- Carries and turns a welding table at up to 5 rpm, at any tilt.
- Datum: the table's seating face, z = 0, z up along the axis.
- Table: centred by a 50 mm bore above z 0. A hoist's M16 eye bolt enters the top end.
- Flange ring under the table: bore 70, z −16 to 0, permanently joined.
- Gear: bore 60, hub z −82 to −45, key 18 × 11 × 36; 370 N m from the load, 590 N m at the drive's limit.
- Taper bearings: bore 55 with its inner ring at z −117 to −96; bore 50 at z −264 to −244. A loose spacer fills the gap between gear and upper bearing.
- Below: a spacer, then a washer at z −276, drawn up by an M16 screw over about 1 mm of shims, sets the preload.
- Side load when vertical: 2.45 kN at z +216 and 0.5 kN at z +50.
- 300 a year.

The diameters step down from the flange: 72, 60, 55, 50. Gear, spacer and bearings can then all pass over the lower end, and the 72 mm neck gives the gear a shoulder. The shaft ends at z −275, leaving 1 mm for the shims.

Bending is greatest at the upper bearing: 2.45 × 333 + 0.5 × 167 = 900 N m. Even on the 53 mm relief below it, with a modulus of 14.6 cm³, that is 62 MPa. C45 bar carries that easily.

With the flange left as a separate ring, the bar need only cover the 84 mm cone under it. The 69.9 mm tenon is bevelled at its top for the weld. C45 hardens and cracks beside a cold weld, so shaft and ring are preheated to about 250 °C and cool slowly afterwards.

Bearing and gear seats are ground after welding. Between the bearings the shaft is relieved to 53 mm, which keeps the ground lengths short. Both ends are tapped M16.

The model, in build123d:

```python
"""Spindle. z = 0 is the flange's face."""

from build123d import *

PX = (1, 0, 0)
PY = (0, 1, 0)
PZ = (0, 0, 1)
NZ = (0, 0, -1)
CUT = Mode.SUBTRACT
HUB_BOTTOM = 594
FLANGE_T = 16
NECK_D = 72
SHOULDER_D, SHOULDER_H, NECK_BAND = 84, 5, 3  # the cone under the flange
TENON_D = 70
TENON_SUNK = 1
TENON_BEVEL = 5
WELD_DEPTH = 13
SPIGOT_D = 50
SPIGOT_H = 15
GEAR_BOTTOM = 512
GEAR_HUB_L = 37
GEAR_BORE = 60
GEAR_KEY_W = 18
GEAR_KEY_L = 36
GEAR_KEY_DEPTH = 7
GEAR_KEYSEAT_L = GEAR_KEY_L + GEAR_KEY_W / 2
GEAR_KEYSEAT_Z = GEAR_BOTTOM + GEAR_KEY_L - GEAR_KEYSEAT_L / 2
END_THREAD_L = 42
EYE_THREAD_L = 36
UPPER_BEARING, UPPER_SEAT = (55, 100, 22.75, 21, 18), 475  # 30211: d, D, T, B, C
LOWER_BEARING, LOWER_SEAT = (50, 90, 21.75, 20, 17), 352  # 30210
UPPER_JOURNAL, LOWER_JOURNAL = UPPER_BEARING[0] + 0.012, LOWER_BEARING[0] + 0.004  # k5, and j6 for the cone that the end screw draws up
END_WASHER_TOP = 318
SHIM_T = 1
SPINDLE_END = END_WASHER_TOP + SHIM_T


def facing(at, way):
    """A place whose z axis points along way; its x axis is the product's x, or y where way lies along x."""
    return Location(Plane(origin=at, z_dir=way, x_dir=PY if abs(way[0]) > 0.999 else PX))


def bosses(places, way, d, length, mode=Mode.ADD):
    with Locations(*[facing(at, way) for at in places]):
        Cylinder(d / 2, length, align=(Align.CENTER, Align.CENTER, Align.MIN), mode=mode)


def holes(places, way, d, depth):
    bosses(places, way, d, depth, CUT)


def outline(plane, corners):
    """A sketch through corners (u, v) or (u, v, radius)."""
    points = [tuple(c[:2]) for c in corners]
    area = sum(a[0] * b[1] - a[1] * b[0] for a, b in zip(points, points[1:] + points[:1]))
    with BuildSketch(plane) as sketch:
        Polygon(*(points if area > 0 else points[::-1]), align=None)
        for u, v, radius in (c for c in corners if len(c) == 3):
            fillet(sketch.vertices().sort_by_distance((u, v, 0))[0], radius)
    return sketch.sketch


def turned(profile, mode=Mode.ADD):
    revolve(outline(Plane.XZ, profile), Axis.Z, mode=mode)


def key_shape(x, z, length, width):
    """A round-ended key or keyseat along z, on the plane at x."""
    with BuildSketch(Plane.YZ.offset(x)) as sketch:
        with Locations((0, z)):
            SlotOverall(length, width, rotation=90)
    return sketch.sketch


under, end, neck, spigot, tenon = HUB_BOTTOM - FLANGE_T, SPINDLE_END, NECK_D / 2, SPIGOT_D / 2 - 0.015, TENON_D / 2 - 0.05
gear, upper, lower, band, top = GEAR_BORE / 2 - 0.01, UPPER_JOURNAL / 2, LOWER_JOURNAL / 2, under - SHOULDER_H - NECK_BAND, HUB_BOTTOM + SPIGOT_H
seats = [(0, end), (lower - 1, end), (lower, end + 1), (lower, LOWER_SEAT + 3), (upper - 1, LOWER_SEAT + 8), (upper - 1, UPPER_SEAT - 5), (upper, UPPER_SEAT - 2),
         (upper, GEAR_BOTTOM + 0.5), (gear, GEAR_BOTTOM + 0.5), (gear, GEAR_BOTTOM + GEAR_HUB_L)]
shoulder = [(neck, GEAR_BOTTOM + GEAR_HUB_L), (neck, band), (neck + 0.5, band + 0.5), (neck + 0.5, under - SHOULDER_H), (SHOULDER_D / 2, under - 0.5), (SHOULDER_D / 2, under)]
head = [(tenon, under), (tenon, HUB_BOTTOM - WELD_DEPTH), (tenon - TENON_BEVEL, HUB_BOTTOM - TENON_SUNK), (spigot, HUB_BOTTOM - TENON_SUNK),
        (spigot, top - 1), (spigot - 1, top), (0, top)]
with BuildPart() as p:
    turned([(r, z - HUB_BOTTOM) for r, z in seats + shoulder + head])
    extrude(key_shape(GEAR_BORE / 2 - GEAR_KEY_DEPTH, GEAR_KEYSEAT_Z - HUB_BOTTOM, GEAR_KEYSEAT_L, GEAR_KEY_W), 8, mode=CUT)  # DIN 6885 18 x 11
    holes([(0, 0, end - HUB_BOTTOM)], PZ, 16, END_THREAD_L)
    holes([(0, 0, SPIGOT_H)], NZ, 16, EYE_THREAD_L)  # M16 for the hoist's eye bolt

result = p.part
```
